Four short supports hold a roller bed above the chassis of a shuttle carriage. Each stands on top of a beam, a tube 63.5 mm wide with a 9.53 mm wall and corners rounded to 12 mm, so that only the middle 39.5 mm is flat. Each carries a welded pad, 12.7 mm thick, whose underside must lie 101.6 mm above the beam. The pad is 180 mm long across the beam, and its two M10 screws sit 140 mm apart on that length. They may poke through by a millimetre.

Worst load on one support: 12 kN straight down, when a pallet enters over the end of the bed, and 2 kN along the beam in an emergency stop.

Everything is welded and then painted. The shop makes 80 a year.

This is a short column, so a piece of square S355 tube cut to 101.6 mm does it. I choose 63.5 × 63.5 mm with a 9.53 mm wall, as wide as the beam, so its side walls stand straight above the beam's walls. They don't touch the beam, though: its rounded corners fall away under them, and the gap grows from 0.3 mm at a wall's inner face to 12 mm at its outer face. A groove weld must fill it flush on both sides, and the load then passes down through that. The two walls across the beam stand on its flat.

The 12 kN over about 1,950 mm² is 6 MPa. The 2 kN at the top adds about 7 MPa of bending, so the wall is far thicker than strength needs.

The pad's screws lie 70 mm out and the tube ends at 32 mm, which leaves them free. Beam and pad close both ends, so one of the walls across the beam has a 5 mm vent at half height for welding. What matters is the length, and that the two saw cuts are square.

The part in CadQuery (millimetres):

```python
"""Stool, upright along Z. The origin is at half its height, so the beam's top lies at z = -50.8."""

import cadquery as cq

BEARER_TUBE = (76.2, 101.6, 6.35, 8)
ARM_TUBE = (63.5, 63.5, 9.53, 11)
VENT_D = 5  # in tubes that are welded shut

width, height, wall, radius = ARM_TUBE
length = BEARER_TUBE[1]

bore = (
    cq.Workplane("XY")
    .box(width - 2 * wall, height - 2 * wall, length)
    .edges("|Z")
    .fillet(radius - wall)
)
vent = (
    cq.Workplane("XZ", origin=(0, -height / 2, 0))
    .circle(VENT_D / 2)
    .extrude(-wall)
)
bar = (
    cq.Workplane("XY")
    .box(width, height, length)
    .edges("|Z")
    .fillet(radius)
    .cut(bore)
    .cut(vent)
)

result = bar
```
